- Hollow rotor shaft of the base and shoulder drives in a 10 kg robot arm; 1,600 a year.
- Positions run from the front end, where a reducer's wave generator sits: 45 mm pilot, 2 mm deep, four M4 screws on a 37.5 mm circle reaching 8 mm in.
- Lip seal for 45 mm: 16.5 to 20.5 mm.
- Front bearing 45 × 58 × 7: 23 to 30 mm. It takes 290 N of thrust both ways.
- Magnet ring, bore 62 mm, bonded: 37.5 to 66.5 mm.
- Rear bearing 40 × 52 × 7: 71.5 to 78.5 mm, free to float in its housing.
- Brake disc, 39 mm bore with two flats 37.4 mm apart: 85.5 to 88.5 mm; 4 N m.
- Encoder ring, bore 38 mm, with a set screw: 104 to 108 mm.
- A 27 mm tube runs through the shaft and must not touch it.
- 2450 rpm, 5 N m peak.

Everything sits on one axis, so this is a single turned piece, 108 mm long, with both journals ground in line. 42CrMo4 can be hardened locally where the seal lip runs.

The 30 mm bore leaves 1.5 mm round the tube. The magnet seat, 61.95 mm, is the largest the ring allows with a bond gap. From there the diameters step down to the rear, so magnets, rear bearing, brake disc and encoder ring all slide on from that end. A 64 mm collar stops the magnets.

The front bearing's inner ring lies between a 48.4 mm shoulder and a groove for a retaining ring, which takes the thrust both ways without glue. The journals are 0.01 mm over size for a light press.

The M4 threads lie midway in the front wall, with 1.75 mm on each side, and end ahead of the seal's track. Two flats, 37.24 mm apart, run from the brake to the tail. They drive the disc and give the encoder's set screw its seat.

The part in build123d (millimetres):

```python
"""Large motor shaft. Its front end lies at z = -63, and z runs to the rear."""

from dataclasses import dataclass
from functools import cache
from math import cos, hypot, radians, sin, tan
from build123d import *

FIT = 0.015  # radial play of a pilot in a turned bore, off the shaft
MILLED_FIT = 0.05  # radial play in a milled bore
BOND = 0.025  # radial gap of a bonded seat
LEAD = 0.5  # lead-in chamfer
PITCH = {2: 0.4, 2.5: 0.45, 3: 0.5, 4: 0.7, 5: 0.8, 6: 1, 12: 1}
DRILL_POINT = 140


@dataclass(frozen=True)
class Port:
    """A bored neck that takes a spigot. A ring of countersunk radial screws holds it, and a rubber band hides them."""
    radius: float  # over the band
    band: float  # width of the band
    skin: float  # depth of the neck under the band
    bore: float  # radius
    depth: float
    screw: int
    length: int
    count: int
    row: float  # distance of the screws from the end of the neck
    floor: float = 4  # width of the floor on which the spigot stops
    play: float = 0.025  # of the spigot, on the radius: so little that the screws spend their preload on friction, not on closing the neck

    neck = property(lambda p: p.radius - p.skin)
    throat = property(lambda p: p.bore - p.floor)
    spigot = property(lambda p: p.bore - p.play)
    land = property(lambda p: p.bore - SEAL_STEP)  # the O-ring seals in this narrower end of the bore, and passes the screw holes untouched
    land_z = property(lambda p: SEAL_LAND - p.depth)
    tip = property(lambda p: p.land - MILLED_FIT)  # the spigot's end, which carries the O-ring
    tip_z = property(lambda p: p.land_z + 0.3)
    screw_z = property(lambda p: -p.row)
    screw_r = property(lambda p: p.neck - 0.1 - p.screw / 20)  # the head lies just under the neck's crown
    angles = property(lambda p: [360 / p.count * (k + 0.5) for k in range(p.count)])


LARGE_PORT = Port(radius=74, band=18, skin=1.5, bore=66.5, depth=21, screw=6, length=12, count=20, row=9, play=0.04)
SEAL_STEP = 0.5
SEAL_LAND = 4.5


@dataclass(frozen=True)
class Barrel:
    """A barrel along z, with its mouth at -z and a side port toward +x; the origin lies on the port's axis."""
    mouth: float
    mouth_r: float
    belly_r: float
    rim: float  # where the barrel ends in the crown
    rim_r: float
    wall: float
    port: Port
    port_end: float
    blend: tuple  # how far the port runs out toward the rim and toward the mouth
    crown_r: float
    crown: float  # rise of the crown over the rim
    recess: float  # half the width of the rounded square in the crown
    cut: float = 0  # height of the cap's slanted edge on the axis
    slant: float = 0

    top = property(lambda s: s.rim + s.crown)

    def radius(self, z):
        low, high = (self.mouth_r - self.belly_r) / self.mouth, (self.rim_r - self.belly_r) / self.rim
        bow = (low + high) / (self.mouth + self.rim)
        return self.belly_r + (high - bow * self.rim) * z + bow * z * z


LARGE_SHELL = Barrel(mouth=78.5, mouth_r=LARGE_PORT.radius, belly_r=76, rim=106, rim_r=70.5, wall=5, port=LARGE_PORT, port_end=99,
                    blend=(12, 3.5), crown_r=57, crown=4, recess=47, cut=52, slant=26.5)
POWER_WIRE = 2.9
SIGNAL_LEAD = 2


def bend(d):
    """The radius to which a lead is bent."""
    return 3 * d + 0.25


@dataclass(frozen=True)
class Deck:
    """The read head, the board and the cable bracket that a drive's encoder housing carries."""
    name: str  # of the board
    size: str  # of read head, gap pad and bracket
    posts: float  # radius of the board's standoffs
    board: float  # radius of the drive board
    way: float  # radius of the hole in board and bracket, which a harness plug passes
    leads: float  # radius at which the leads rise past the board's edge
    head: tuple  # inner and outer radius of the encoder's read head
    head_screws: float
    rings: tuple  # outer radius of the motor's and the output's encoder ring
    wells: float  # radius of the cap's screws
    pad: tuple  # radius, width and length of the gap pad under the half bridges
    motor: tuple  # the motor's connector and wire
    tube: tuple  # connector and wire of the 48 V pair in the tube, and the radius of its socket and the bus socket
    port: tuple  # connector and wire of the pair in the port, and the place of the bus socket
    side_entry: float = 0  # where the port's socket begins, if it lies flat under a low cap

    motor_socket = property(lambda d: d.leads - 2 * bend(d.motor[1]))
    port_socket = property(lambda d: d.leads - 2 * bend(d.port[1]))
    signal_sockets = property(lambda d: d.leads - 2 * bend(SIGNAL_LEAD))
    sensor_socket = property(lambda d: d.signal_sockets + 3)


LARGE_DECK = Deck("Large", "Large", posts=39.5, board=53, way=10, leads=56, head=(16.5, 31), head_screws=25, rings=(26, 20), wells=27, pad=(26, 15, 42),
                  motor=("Large motor", 2.6), tube=("Harness", POWER_WIRE, 21, 33), port=("Harness", POWER_WIRE, (27, 0)))
BRACKET = 3
BOARD = 1.6
CUP_WALL = 3
CUP_ROOF = 4
BOSS = 4
CLIP = (0.8, 5)
TUBE_PIN = (2, 4)
BEARING_WIDTH = 7
FRONT_SINK = 2.5
RETAINER_GROOVE = (0.5, 1.1)
TUBE_SEAL_WIDTH = 5
CAM_FACE = 2
ENCODER_ROOM = 11
ENCODER_RING, ENCODER_GAP, TUBE_NOSE = 4, 0.5, 3  # the nose stands out of the output flange
WAVE_SCREWS = 4
BRAKE_PLAY = 0.08  # round the hub on which the brake's disc slides


@dataclass(frozen=True)
class Joint:
    """One size of drive, along the z of its shell. Names that end in _z are heights in the shell."""
    name: str
    shell: Barrel
    output: Port  # the port that its output flange enters
    deck: Deck
    reducer: tuple  # radius and length of the hat-type unit
    spline: tuple  # outer radius, pitch radius and length of its rigid spline
    race: tuple  # radius of its crossed rollers, and where their outer ring begins
    ring_screws: tuple  # radius, size, length: reducer to housing
    output_screws: tuple  # radius, size, length: output flange to rigid spline
    wave_screws: tuple  # radius, size, length: wave generator to shaft
    brake_screws: tuple  # radius, size, length
    face_seals: tuple  # bore of the O-rings in the reducer's two faces
    sink: float  # of the rigid spline in the output flange
    plate: float  # thickness of the output flange under it
    ledge: tuple  # inner radius and thickness of the housing's ledge
    casing: tuple  # radius, and thickness of its flange
    stator: tuple  # outer radius, inner radius, stack, end winding, rim
    poles: tuple  # slots and magnets
    rotor_r: float  # bore of the magnet ring
    front: tuple  # radii of the front bearing
    rear: tuple  # radii of the rear bearing
    washer: tuple  # inner radius, thickness and height of the wave washer
    rear_flange: float  # thickness
    lead_hole: tuple  # radius and size of the motor lead's way
    brake: tuple  # radius, length, and depth of the flats that drive its disc
    cup_screws: tuple  # radius, size, length: encoder housing to rear flange
    post: int  # height of the bracket's standoffs
    shaft_bore: float  # radius
    tube: tuple  # radius of its seal track, bore, shank and collar
    tube_seal: float  # outer radius
    tail: tuple  # radii of the tube's bearing

    seat = property(lambda j: j.reducer[0] + MILLED_FIT)  # the housing's bore for the reducer
    spline_z = property(lambda j: -j.shell.mouth - j.sink)
    brim_z = property(lambda j: j.spline_z + j.reducer[1])
    floor_z = property(lambda j: j.brim_z + j.casing[1])
    front_top = property(lambda j: j.floor_z - FRONT_SINK)
    front_z = property(lambda j: j.front_top - BEARING_WIDTH)
    ledge_z = property(lambda j: j.floor_z + j.ledge[1])
    stack_z = property(lambda j: j.floor_z + 1 + j.stator[3])
    rear_z = property(lambda j: j.stack_z + j.stator[2] + j.stator[3] + 1)
    brake_z = property(lambda j: j.rear_z + j.rear_flange)
    brake_top = property(lambda j: j.brake_z + j.brake[1])
    ring_z = property(lambda j: j.brake_top + ENCODER_GAP)
    tail_z = property(lambda j: j.ring_z + ENCODER_RING)  # rear end of the motor shaft
    output_ring_z = property(lambda j: j.tail_z + ENCODER_GAP)
    ceiling_z = property(lambda j: j.brake_top + ENCODER_ROOM)
    tail_bearing_z = property(lambda j: j.ceiling_z + ENCODER_GAP)
    roof_z = property(lambda j: j.ceiling_z + CUP_ROOF)
    clip_z = property(lambda j: j.brake_top - 2 if j.deck.side_entry else j.roof_z - CLIP[1] / 2)
    board_z = property(lambda j: j.roof_z + BOSS)
    bracket_z = property(lambda j: j.board_z + BOARD + j.post)
    cap_z = property(lambda j: j.bracket_z + BRACKET)
    mouth_z = property(lambda j: j.spline_z - j.plate - TUBE_NOSE)  # front end of the cable tube
    wave_web = property(lambda j: j.wave_screws[2] - 2 * j.wave_screws[1])
    nose_z = property(lambda j: j.spline_z + CAM_FACE + TUBE_SEAL_WIDTH + 0.5 + j.wave_screws[1] + j.wave_web)  # front end of the motor shaft
    brake_r = property(lambda j: j.brake[0])
    brake_bore = property(lambda j: j.rear[0] - 0.5)
    hub_r = property(lambda j: j.brake_bore - BRAKE_PLAY)  # the shaft under the brake
    flats = property(lambda j: j.hub_r - j.brake[2])
    tail_r = property(lambda j: j.brake_bore - 0.5)
    tube_key = property(lambda j: j.tube[0] + 0.3 + TUBE_PIN[0] / 2)  # radius at which the tube's pin stands
    cup_r = property(lambda j: j.casing[0] - CUP_WALL)  # inside the encoder housing


LARGE = Joint("Large", LARGE_SHELL, LARGE_PORT, LARGE_DECK, reducer=(71, 44), spline=(55, 40.6, 17), race=(59, 20),
              ring_screws=(66, 5, 40), output_screws=(50, 5, 20), wave_screws=(18.75, 4, 16), brake_screws=(32.5, 3, 25),
              face_seals=(88, 121), sink=4, plate=11, ledge=(59, 11), casing=(54, 8), stator=(50, 37.5, 25, 6, 2.5), poles=(24, 28),
              rotor_r=31, front=(22.5, 29), rear=(20, 26), washer=(22.2, 0.6, 2.4), rear_flange=12, lead_hole=(43, 8), brake=(36, 20, 0.8),
              cup_screws=(46, 3, 40), post=15, shaft_bore=15, tube=(14, 11, 13.5, 16), tube_seal=23.5, tail=(12.5, 16))


def polar(r, angle):
    return r * cos(radians(angle)), r * sin(radians(angle))


def evenly(count, start=0):
    return [start + 360 / count * k for k in range(count)]


def around(r, angles, z=0, down=False):
    """Places on a circle; their z points up, or down."""
    return [Location(Plane((*polar(r, a), z), x_dir=(*polar(1, a), 0), z_dir=(0, 0, -1 if down else 1))) for a in angles]


def chamfered(corners):
    """A closed outline (r, z); a third number is the chamfer of that corner."""
    points = []
    for k, (r, z, *size) in enumerate(corners):
        if not size:
            points.append((r, z))
            continue
        for other in (corners[k - 1], corners[(k + 1) % len(corners)]):
            share = size[0] / hypot(other[0] - r, other[1] - z)
            points.append((r + (other[0] - r) * share, z + (other[1] - z) * share))
    return points


def half_section(corners):
    with BuildSketch(Plane.XZ) as section:
        with BuildLine():
            Polyline(chamfered(corners), close=True)
        make_face()
    return section.sketch


def turned(corners):
    with BuildPart() as part:
        revolve(half_section(corners), Axis.Z)
    return part.part


def drill_tip(d, angle=DRILL_POINT):
    return d / 2 / tan(radians(angle / 2))


def drilled_depth(d, depth):
    return depth + 1.6 * PITCH[d]


@cache
def tapped_hole(d, depth):
    """A blind thread below z = 0, with the drilled end beyond it."""
    core, end = (d - PITCH[d]) / 2, drilled_depth(d, depth)
    return turned([(0, 0.5), (d / 2, 0.5), (d / 2, -depth), (core, -depth), (core, -end), (0, -end - drill_tip(2 * core))])


TIGHT = 0.005  # radial oversize of a k5 bearing seat


def shaft_outline(joint, stock=0):
    """stock is what the lathe leaves for grinding on the two journals and on the encoder ring's seat."""
    front, rear, rotor, bore = joint.front[0] + TIGHT + stock, joint.rear[0] + TIGHT + stock, joint.rotor_r - BOND, joint.shaft_bore
    magnets, tail = joint.stack_z - 2, joint.tail_r - FIT + stock
    groove, land = joint.front[0] - RETAINER_GROOVE[0], joint.front_z - RETAINER_GROOVE[1]
    return [(bore, joint.nose_z, 0.3), (front, joint.nose_z, LEAD), (front, land), (groove, land), (groove, joint.front_z), (front, joint.front_z),
            (front, joint.front_top), (joint.front[0] + 1.7, joint.front_top), (joint.front[0] + 1.7, joint.floor_z + 1),
            (joint.rotor_r + 1, joint.floor_z + 1, 0.3), (joint.rotor_r + 1, magnets), (rotor, magnets), (rotor, magnets + joint.stator[2] + 4, LEAD),
            (joint.rear[0] + 1.7, magnets + joint.stator[2] + 4), (joint.rear[0] + 1.7, joint.rear_z), (rear, joint.rear_z), (rear, joint.rear_z + BEARING_WIDTH + 1, 0.3),
            (joint.hub_r, joint.rear_z + BEARING_WIDTH + 1), (joint.hub_r, joint.ring_z, 0.1), (tail, joint.ring_z), (tail, joint.tail_z, 0.3), (bore, joint.tail_z, 0.3)]


def wave_thread(joint):
    return 2 * joint.wave_screws[1] + round(1.6 * PITCH[joint.wave_screws[1]], 1)


joint = LARGE

with BuildPart() as part:
    revolve(half_section(shaft_outline(joint)), Axis.Z)
    with Locations(around(joint.flats, (0, 180), joint.brake_z)):  # flats that drive the brake disc and take the encoder ring's set screw
        Box(2, 2 * joint.hub_r, joint.tail_z - joint.brake_z, align=(Align.MIN, Align.CENTER, Align.MIN), mode=Mode.SUBTRACT)
    with Locations(around(joint.wave_screws[0], evenly(WAVE_SCREWS), joint.nose_z, down=True)):
        add(tapped_hole(joint.wave_screws[1], wave_thread(joint)), mode=Mode.SUBTRACT)

result = part.part
```
